Driven by a 15 mm wide HTD 5M belt, this 60-tooth pulley turns a chuck spindle and passes its bearing preload, with torque peaks of 17.6 N m. From the rear face of the spindle's rear bearing, whose inner ring is 38 mm across, the belt's middle is at 26.5 mm; the shaft is 30 mm, with a key 5 wide from 3 to 23 mm that stands 17.5 mm from the axis. A lock nut 45 mm across, on a washer with tabs to 49 mm, presses on the pulley at 28.5 mm, and the shaft ends at 37 mm. A fixed plate with a 56 mm hole ends at 8 mm, and its screw heads reach 14 mm, out to a radius of 42. Two guide rings, 1 mm thick with 83.2 mm bores, have to be held beside the teeth. The table is 65 mm below the axis; the yearly need is 1,000.

The pulley is turned from aluminium 6061 and anodised, with milled teeth and a broached keyway. The tooth cutter needs a free run-out at both ends, so the guide rings are separate. Each sits on an 83 mm spigot, whose 1 mm lip is rolled over it.

The teeth are 16 mm wide for the 15 mm belt. In front, a 54 mm hub passes through the plate's hole, and a 37 mm collar on it touches only the bearing's inner ring.

The nut has to seat at 28.5 mm, within the belt's width. It is therefore sunk in a 64 mm recess, which leaves 9.5 mm around it for a spanner.

At 17.6 N m the key carries 17.6 / 0.015 = 1,173 N. On 2.5 mm of height and 15 mm of straight length that is 31 MPa, which aluminium bears. An M5 screw through the hub presses on the key and takes out its play.

The model, in CadQuery:

```python
"""Large pulley."""

from math import acos, atan2, cos, degrees, hypot, pi, radians, sin
import cadquery as cq

BEARING_D = 30
COLLAR_D = 37
COLLAR_L = 1
HUB_D = 54
SPINDLE_END = 37
KEY_W = 5
KEY_L = 20
KEY_FROM = 3
KEYWAY_TOP = 17.7
BELT_PITCH = 5
BELT_Y = 26.5
LARGE_TEETH = 60
TEETH_W = 16
PITCH_LINE, GROOVE_DEPTH, GROOVE_R, TIP_R = 0.57, 2.1, 1.6, 0.4
GUIDE_T = 1
LARGE_GUIDE = (83, 99)
STAKE_WALL, STAKE_LAP, STAKE_H = 1, 0.7, 0.8  # the lip that is rolled over a flange
NUT_ROOM_D = 64
NUT_FACE = 28.5
TEETH_FROM, TEETH_TO = BELT_Y - TEETH_W / 2, BELT_Y + TEETH_W / 2
LOCK_SCREW_Y = KEY_FROM + KEY_L / 2


def polar(r, angle):
    return r * cos(radians(angle)), r * sin(radians(angle))


def section(*corners, z=0):
    """Half section of a turned piece, as (radius, z)."""
    return cq.Workplane("XZ", origin=(0, 0, z)).polyline(corners).close()


def pitch_r(teeth):
    return teeth * BELT_PITCH / (2 * pi)


def pulley_pitch(teeth):
    """One groove and the land after it, as arcs (end radius, end angle, radius); a negative radius turns left."""
    r = pitch_r(teeth) - PITCH_LINE
    deep, tip = r - GROOVE_DEPTH + GROOVE_R, r - TIP_R
    half = degrees(acos((deep**2 + tip**2 - (GROOVE_R + TIP_R) ** 2) / (2 * deep * tip)))
    x, y = polar(tip, half)
    x, y = (x * GROOVE_R + deep * TIP_R) / (GROOVE_R + TIP_R), y * GROOVE_R / (GROOVE_R + TIP_R)
    flank_r, flank = hypot(x, y), degrees(atan2(y, x))
    return [
        (flank_r, -flank, -TIP_R),
        (r - GROOVE_DEPTH, 0, GROOVE_R),
        (flank_r, flank, GROOVE_R),
        (r, half, -TIP_R),
        (r, 360 / teeth - half, -r),
    ]


def pulley_outline(teeth, z):
    pitch = pulley_pitch(teeth)
    end_r, end_angle, _ = pitch[-1]
    outline = cq.Workplane("XY", origin=(0, 0, z)).moveTo(*polar(end_r, end_angle - 360 / teeth))
    for tooth in range(teeth):
        for r, angle, arc_r in pitch:
            outline = outline.radiusArc(polar(r, angle + tooth * 360 / teeth), arc_r)
    return outline.close()


def lip_height(seat):
    """Height of a pulley's lip before it is rolled over."""
    inner = seat / 2 - STAKE_WALL
    return STAKE_H * ((seat / 2 + STAKE_LAP) ** 2 - inner**2) / ((seat / 2) ** 2 - inner**2)


def guide_seat(seat, staked):
    """Section of the spigot for a flange and of its lip, from the end of the teeth."""
    inner, outer, top = seat / 2 - STAKE_WALL, seat / 2 + STAKE_LAP, GUIDE_T + STAKE_H
    if staked:
        lip = [(seat / 2, GUIDE_T), (outer, GUIDE_T), (outer, top), (inner, top)]
    else:
        lip = [(r, GUIDE_T + lip_height(seat)) for r in (seat / 2, inner)]
    return section((0, 0), (seat / 2, 0), *lip, (inner, GUIDE_T), (0, GUIDE_T), z=TEETH_TO)


staked = True

seat = guide_seat(LARGE_GUIDE[0], staked).revolve(360, (0, 0, 0), (0, 1, 0))
hub = section(
    (0, 0),
    (COLLAR_D / 2, 0),
    (COLLAR_D / 2, COLLAR_L),
    (HUB_D / 2, COLLAR_L),
    (HUB_D / 2, TEETH_FROM),
    (0, TEETH_FROM),
).revolve(360, (0, 0, 0), (0, 1, 0))

bore = cq.Workplane("XY").circle(BEARING_D / 2).extrude(SPINDLE_END)
nut_room = cq.Workplane("XY", origin=(0, 0, NUT_FACE)).circle(NUT_ROOM_D / 2).extrude(SPINDLE_END - NUT_FACE)
keyway = cq.Workplane("XY").box(KEYWAY_TOP, KEY_W, NUT_FACE, centered=(False, True, False))
lock_screw = cq.Workplane("YZ", origin=(0, 0, LOCK_SCREW_Y)).circle(2.5).extrude(HUB_D / 2)

pulley = (
    pulley_outline(LARGE_TEETH, TEETH_FROM)
    .extrude(TEETH_W)
    .union(seat)
    .union(seat.mirror("XY", (0, 0, BELT_Y)))
    .union(hub)
    .cut(bore)
    .cut(nut_room)
    .cut(keyway)
    .cut(lock_screw)
)

result = pulley
```
